Design the output shaft of a waterproof servo, with its gear. It turns the customer's arm. Heights are from the bottom of the servo's case, in mm.

- Bearings: 12 bore at 27.8 to 32.8, 10 bore at 51.4 to 56.4.
- Driven at 26:11 by an 11-tooth pinion, module 0.8, 25°, shift +0.25, 14.8 from the shaft's axis, with teeth from 33.4 to 43.7.
- On the pinion's axis a 19.5 diameter wheel turns between 43.7 and 50.2.
- The case's end wall is 11.3 from the shaft's axis.
- A lip seal for a 9 shaft sits at 56.7 to 59.7.
- The arm has a 25-tooth, 10 mm spline and an M4 screw. It sits above 60.4 and needs 9 of spline.
- A magnet holder with a 9.96 × 2.5 stem enters the lower end, at 27.5.
- Stall: 17.7 N·m, with 440 N sideways at 65.4.
- No water may pass through the shaft. Mass matters. 1,000 a year.

Gear and shaft are one piece of 420 stainless, so no joint between them has to carry 17.7 N·m. It is turned, the teeth and spline are hobbed, and after hardening the journals and the seal's land are ground together.

The gear has 26 teeth and a 22 mm tip diameter, which leaves 0.3 mm to the end wall. Its face is 10 mm, for a tooth force of 1,700 N. Above it the neighbouring wheel leaves 14.8 - 9.75 = 5.05 mm of radius, so the shaft narrows to a 9.6 mm waist.

To save mass I hollow it from below: 14 mm inside the gear, which leaves 2.2 mm under the tooth roots, and 7.2 mm through the waist, where shear is 149 MPa. This bore ends about 1 mm short of the M4 hole, so water can't get through.

The spline's tips are 9.9 mm, so the upper bearing passes over them. The lower end is bored 10 mm for the magnet holder.

The model, in FreeCAD:

```python
"""Output shaft."""

import math
import FreeCAD as App
import Part
from FreeCAD import Vector

WIDTH = 30
LEAD_IN = 0.3
SPLINE_END = 69.4
SPLINE_D = 9.9
SPLINE_MODULE, SPLINE_TEETH, SPLINE_THINNING, SPLINE_CHAMFER = 0.4, 25, 0.15, 0.5
SPLINE_Z, LAND_D, LAND_Z = 60.2, 9, 57  # the ground land under the spline is the hob's run-out and the seal's track
ARM_SCREW, ARM_THREAD_DEEP, ARM_HOLE_DEEP = 4, 8, 10
STAGES = {1: (0.3, 12, 37), 2: (0.3, 11, 48), 3: (0.4, 11, 41), 4: (0.6, 10, 31), 5: (0.8, 11, 26)}
SHIFT, PRESSURE_ANGLE, BACKLASH = 0.25, 25, 0.015  # pinions are shifted out, wheels in
LIGHT_PRESS = 0.01
WHEEL_Z = {1: 39.1, 2: 41.1, 3: 50.4, 4: 43.7, 5: 33.4}
WHEEL_FACE = {1: 1.7, 2: 2.3, 3: 3.8, 4: 6.5, 5: 10}
UPPER_BORE, UPPER_WIDE = 10, 5
LOWER_BORE = 12
UPPER_BEARING_Z = 51.4
WELL = 32.8
SHAFT_Z = 27.5
HUB_D = 13.8
WAIST_D = 9.6
COLLAR_D = 11.4
COLLAR_HIGH = 0.2
SHAFT_BORE, SHAFT_BORE_END, HOLLOW_D, HOLLOW_Z, HOLLOW_END, SHAFT_FILLET = 7.2, 56.4, 14, 34.8, 41.6, 0.5  # the hollow leaves 1.2 tooth depths under the roots
CUP_SEAT = 10
Z_AXIS = Vector(0, 0, 1)


def polar(radius, angle):
    return Vector(radius * math.cos(math.radians(angle)), radius * math.sin(math.radians(angle)), 0)


WHEEL_TOP = {k: WHEEL_Z[k] + WHEEL_FACE[k] for k in WHEEL_Z}


def half_tooth(module, teeth, shift, r, thinning=BACKLASH):
    """Half the angle that an involute tooth spans at radius r, in degrees."""
    a, inv = math.radians(PRESSURE_ANGLE), lambda t: math.tan(t) - t
    at_pitch = (math.pi / 2 + 2 * shift * math.tan(a) - thinning / module) / teeth
    return math.degrees(at_pitch + inv(a) - inv(math.acos(min(1, module * teeth / 2 * math.cos(a) / r))))


def tip_d(module, teeth, shift):
    return module * (teeth + 2 + 2 * shift)


def root_d(module, teeth, shift):
    return module * (teeth - 2.5 + 2 * shift)


def gear_outline(module, teeth, shift, thinning=BACKLASH, stub_d=0):
    """Involute teeth with rounded roots; the first tooth points along X."""
    tip, root, step = (stub_d or tip_d(module, teeth, shift)) / 2, root_d(module, teeth, shift) / 2, 360 / teeth
    foot = max(module * teeth / 2 * math.cos(math.radians(PRESSURE_ANGLE)), root + 0.2 * module)
    radii = [foot + (tip - foot) * t for t in (0, 0.1, 0.3, 0.6, 1)]

    def flank(side, n):
        return [polar(r, n * step + side * half_tooth(module, teeth, shift, r, thinning)) for r in radii]

    def spline_edge(points):
        curve = Part.BSplineCurve()
        curve.interpolate(points)
        return curve.toShape()

    edges = []
    for k in range(teeth):
        rise, fall = flank(-1, k), flank(1, k)[::-1]
        edges.append(spline_edge(rise))
        edges.append(Part.Arc(rise[-1], polar(tip, k * step), fall[0]).toShape())
        edges.append(spline_edge(fall))
        edges.append(Part.Arc(fall[-1], polar(root, (k + 0.5) * step), flank(-1, (k + 1) % teeth)[0]).toShape())
    return Part.Wire(edges)


def wheel(stage):
    return STAGES[stage][0], STAGES[stage][2], -SHIFT


def turned(points):
    """Revolves a half section of (diameter, z) about Z."""
    section = [Vector(d / 2, 0, z) for d, z in points]
    face = Part.Face(Part.makePolygon(section + section[:1]))
    return face.revolve(Vector(0, 0, 0), Z_AXIS, 360)


def rim(shape, z):
    return [e for e in shape.Edges if isinstance(e.Curve, Part.Circle) and abs(e.CenterOfMass.z - z) < 1e-4]


def output_section():
    """Half section of the output shaft as (diameter, z), from the lower end up."""
    gear, low, high = tip_d(*wheel(5)), LOWER_BORE + LIGHT_PRESS, UPPER_BORE + LIGHT_PRESS
    return [(low - 2 * LEAD_IN, SHAFT_Z), (low, SHAFT_Z + LEAD_IN), (low, WELL), (HUB_D, WELL), (HUB_D, WHEEL_Z[5]), (gear, WHEEL_Z[5]),
            (gear, WHEEL_TOP[5]), (WAIST_D, WHEEL_TOP[5]), (WAIST_D, WHEEL_TOP[4]), (COLLAR_D, UPPER_BEARING_Z - COLLAR_HIGH), (COLLAR_D, UPPER_BEARING_Z),
            (high, UPPER_BEARING_Z), (high, UPPER_BEARING_Z + UPPER_WIDE), (LAND_D, LAND_Z), (LAND_D, SPLINE_Z),
            (SPLINE_D, SPLINE_Z), (SPLINE_D, SPLINE_END - SPLINE_CHAMFER), (SPLINE_D - 2 * SPLINE_CHAMFER, SPLINE_END)]


def cut_teeth(shape, outline, z0, z1):
    disc = Part.Wire(Part.makeCircle(WIDTH / 2))
    around = Part.makeFace([disc, outline], "Part::FaceMakerBullseye")
    return shape.cut(around.translated(Vector(0, 0, z0)).extrude(Vector(0, 0, z1 - z0)))


def drill_point(d):
    return d / 2 / math.tan(math.radians(70))


core, hole_end = ARM_SCREW - 0.7, SPLINE_END - ARM_HOLE_DEEP
shaft = turned([(0, SHAFT_Z), *output_section(), (0, SPLINE_END)])
shaft = shaft.makeFillet(SHAFT_FILLET, [min(rim(shaft, WHEEL_TOP[5]), key=lambda edge: edge.Length)])
# the seam of the turned faces lies in a gap of both the gear and the spline
shaft = shaft.rotated(Vector(0, 0, 0), Z_AXIS, 12 * 360 / SPLINE_TEETH)
shaft = cut_teeth(shaft, gear_outline(*wheel(5)), WHEEL_Z[5], WHEEL_TOP[5])
spline = gear_outline(SPLINE_MODULE, SPLINE_TEETH, 0, SPLINE_THINNING, SPLINE_MODULE * SPLINE_TEETH)
shaft = cut_teeth(shaft, spline.rotated(Vector(0, 0, 0), Z_AXIS, 180 / SPLINE_TEETH), SPLINE_Z, SPLINE_END)
# M4 for the arm screw; the bore from below stays blind, so the shaft is watertight
screw_hole = turned([(0, SPLINE_END), (ARM_SCREW + 0.6, SPLINE_END), (ARM_SCREW, SPLINE_END - 0.3), (ARM_SCREW, SPLINE_END - ARM_THREAD_DEEP),
                     (core, SPLINE_END - ARM_THREAD_DEEP), (core, hole_end), (0, hole_end - drill_point(core))])
bore = turned([(0, SHAFT_Z), (CUP_SEAT + 2 * LEAD_IN, SHAFT_Z), (CUP_SEAT, SHAFT_Z + LEAD_IN), (CUP_SEAT, HOLLOW_Z), (HOLLOW_D, HOLLOW_Z), (HOLLOW_D, HOLLOW_END),
               (SHAFT_BORE, HOLLOW_END), (SHAFT_BORE, SHAFT_BORE_END), (0, SHAFT_BORE_END + drill_point(SHAFT_BORE))])
bore = bore.makeFillet(SHAFT_FILLET, [max(rim(bore, z), key=lambda edge: edge.Length) for z in (HOLLOW_Z, HOLLOW_END)])

result = shaft.cut(screw_hole).cut(bore)
Part.show(result)
```
